Design the syringe barrel for a head of 96 channels driven together; that makes 28,800 barrels a year. Volumes at 100 µL may differ by no more than 5% between channels.

Heights are from the face that the barrel stands on. A soft PTFE seal enters from below, with a sealing land 3.03 mm in diameter from 2.5 to 3.0 mm up. A PTFE plunger tip, 3.05 mm over its land, works between 3.6 and 44.7 mm. At 63 mm a silicone pad with a 3.6 mm hole presses down with about 10 N.

The plunger drags with about 5 N, and pressure reaches 3 bar. A faulty barrel is withdrawn downwards through a 5.2 mm hole. Samples contain water, ethanol and acetonitrile, and must not be contaminated.

Both PTFE parts need a smooth, hard bore slightly smaller than their lands. I make it 3.00 mm, which squeezes the seal by 0.03 and the plunger tip by 0.05. Borosilicate glass resists the solvents and adds nothing to the sample.

The barrel is cut from drawn tube, annealed, ground to 63 mm long and honed. Honing matters because volume follows the square of the bore: an error of 0.01 mm changes it by 0.7%, so the 5% limit is within reach.

The outside is 5.0 mm, which passes the 5.2 mm hole and leaves a 1 mm wall. At 3 bar the hoop stress at the bore is 0.3 x (2.5² + 1.5²) / (2.5² - 1.5²) = 0.64 MPa, very little for glass.

Each mouth is ground to 3.5 mm and tapers to the bore over 0.9 mm. That is wider than either land, so the PTFE is squeezed in and not shaved. The taper ends well below the seal's land at 2.5 mm. Both ends are alike, so the barrel can't be fitted upside down.

The part in CadQuery (millimetres):

```python
"""Barrel."""

import cadquery as cq

BORE, BARREL_D, BARREL_L = 3, 5, 63
BARREL_BORE = [(BORE / 2 + 0.25, 0), (BORE / 2, 0.9), (BORE / 2, BARREL_L - 0.9), (BORE / 2 + 0.25, BARREL_L)]

barrel = (
    cq.Workplane("XZ")
    .polyline([*BARREL_BORE, (BARREL_D / 2, BARREL_L), (BARREL_D / 2, 0)])
    .close()
    .revolve(360, (0, 0, 0), (0, 1, 0))
)

result = barrel
```
